A battery pack rides on the outside of each hull wall of a tracked robot, between the wheels, and is changed in the field. This is its cover. Datum: on the wall, midway between the axles, x along, y up, z outward, mm.

- Pack: 203 × 83, from z 2 to 43, 1.12 kg. It plugs into the wall and must not rattle or hang on its plug.
- Threads in the wall: M4 at (±110, ±39).
- Foam frame on the wall, 210 × 90 outside and 194 × 74 inside, 3 thick, to be squeezed to 2.
- Wheels of 85 radius turn at x ±200; flippers sweep past at z 60.
- Mud, rain, knocks from stones.
- Needed: 60 a year.

Sixty deep boxes a year do not pay for a mould, and milling one from solid wastes nearly all of it. Printed PA12 is tough and needs no tool.

The box is 210 × 90 with 3 mm walls. That leaves 10 mm to the wheels at axle height. The screw lugs reach out to x ±115 only near the top and bottom, where the wheels curve away.

Printed walls are not true enough to fit a pack over their whole length. So ten slim ribs stand 0.25 mm proud along the two long sides, tapered at the mouth, and the pack rests on those. There are 83.5 mm between them. Ribs 0.5 mm proud all round would leave 203 × 83, which is no play at all, and a print can come out 0.3% short: 0.6 mm over the length and 0.25 mm over the height. That would jam the pack. The ends therefore have no ribs, and their walls stand 204 mm apart. A short print still leaves the pack 0.4 mm lengthwise and 0.25 mm between the ribs, so it slides in by hand with nothing to scrape.

The box's floor sits at z 43, so the foam presses the pack against it and keeps it from rattling in that play. In a case true to size a hard knock can shift the pack by 0.25 mm up or down, or 0.5 mm lengthwise. The case itself can sit 0.25 mm off, because its screw holes are 4.5 mm wide. Up or down that makes 0.5 mm, and the pack doesn't hang on its plug even then, because its socket floats by 0.6 mm each way. Lengthwise it can make 0.75 mm, which is 0.15 mm more than the socket floats, so at worst a hard knock along the robot still pushes the pack against its plug.

Round feet under the screws reach down to the wall. They stop the case 2 mm off it, so the foam is squeezed the same however hard the screws are driven. The outer edges have a 3 mm chamfer, and the faces have shallow recesses.

CAD program (CadQuery, mm):

```python
"""Battery case. Here z counts from the robot's middle plane: the wall's face, z 0 in the brief, lies at SIDE_OUT."""

import cadquery as cq

SIDE_OUT = 95
FOAM = 2
BATTERY_SIZE, BATTERY_WALL, BATTERY_LUG, BATTERY_PANELS = (210, 90, 47), 3, 6, [(-25, 12), (16, 38)]
BATTERY_RIB = 0.25  # leaves the pack 0.5 of play, of which a short print takes half
CLEARANCE = 4.5  # M4
QUARTERS = [(1, 1), (-1, 1), (-1, -1), (1, -1)]
BATTERY_SCREWS = [(a * 110, b * 39) for a, b in QUARTERS]


def pad(width, height, radius, z0, z1, y=0):
    """A block with rounded upright edges, from z0 to z1."""
    return (
        cq.Workplane("XY", origin=(0, y, z0))
        .rect(width, height)
        .extrude(z1 - z0)
        .edges("|Z")
        .fillet(radius)
    )


length, height, depth = BATTERY_SIZE
rim, outside, inset = SIDE_OUT + FOAM, SIDE_OUT + depth, BATTERY_WALL + BATTERY_RIB - 1.5
ribs = [(x, side * (height / 2 - inset)) for side in (-1, 1) for x in (-88, -70, 0, 70, 88)]  # none at the ends, where a print may come out 0.6 short

part = pad(length, height, 4, rim, outside).faces(">Z").edges().chamfer(3)
for side in (-1, 1):
    part = part.union(pad(length + 20, height / 2 - 33, 3, rim, SIDE_OUT + BATTERY_LUG, side * (33 + height / 2) / 2))

# feet that set the gasket's squeeze
feet = cq.Workplane("XY", origin=(0, 0, SIDE_OUT)).pushPoints(BATTERY_SCREWS).circle(9 / 2).extrude(BATTERY_LUG)
part = part.union(feet)

part = part.cut(pad(length - 2 * BATTERY_WALL, height - 2 * BATTERY_WALL, 3, SIDE_OUT, outside - BATTERY_WALL - 1))

# they carry the pack
rib = (
    cq.Workplane("XZ")
    .polyline([
        (0, rim),
        (0.75, rim),
        (1.5, rim + 3),
        (1.5, outside - BATTERY_WALL),
        (0, outside - BATTERY_WALL),
    ])
    .close()
    .revolve(360, (0, 0, 0), (0, 1, 0))
)
for x, y in ribs:
    part = part.union(rib.translate((x, y, 0)))

for low, high in BATTERY_PANELS:
    middle = (low + high) / 2
    bars = (
        cq.Workplane("XY", origin=(0, middle, outside - 1.5))
        .pushPoints([(x, 0) for x in (-52, 0, 52)])
        .rect(4, high - low)
        .extrude(1.5)
    )
    part = part.cut(pad(length - 12, high - low, 2, outside - 1.5, outside, middle)).union(bars)

side_panels = (
    cq.Workplane("XZ", origin=(0, height / 2, SIDE_OUT + depth / 2))
    .pushPoints([(-34, 0), (34, 0)])
    .rect(56, 22)
    .extrude(1.5)
    .edges("|Y")
    .fillet(4)
)
part = part.cut(side_panels)

screw_holes = (
    cq.Workplane("XY", origin=(0, 0, SIDE_OUT))
    .pushPoints(BATTERY_SCREWS)
    .circle(CLEARANCE / 2)
    .extrude(BATTERY_LUG)
)
result = part.cut(screw_holes)
```
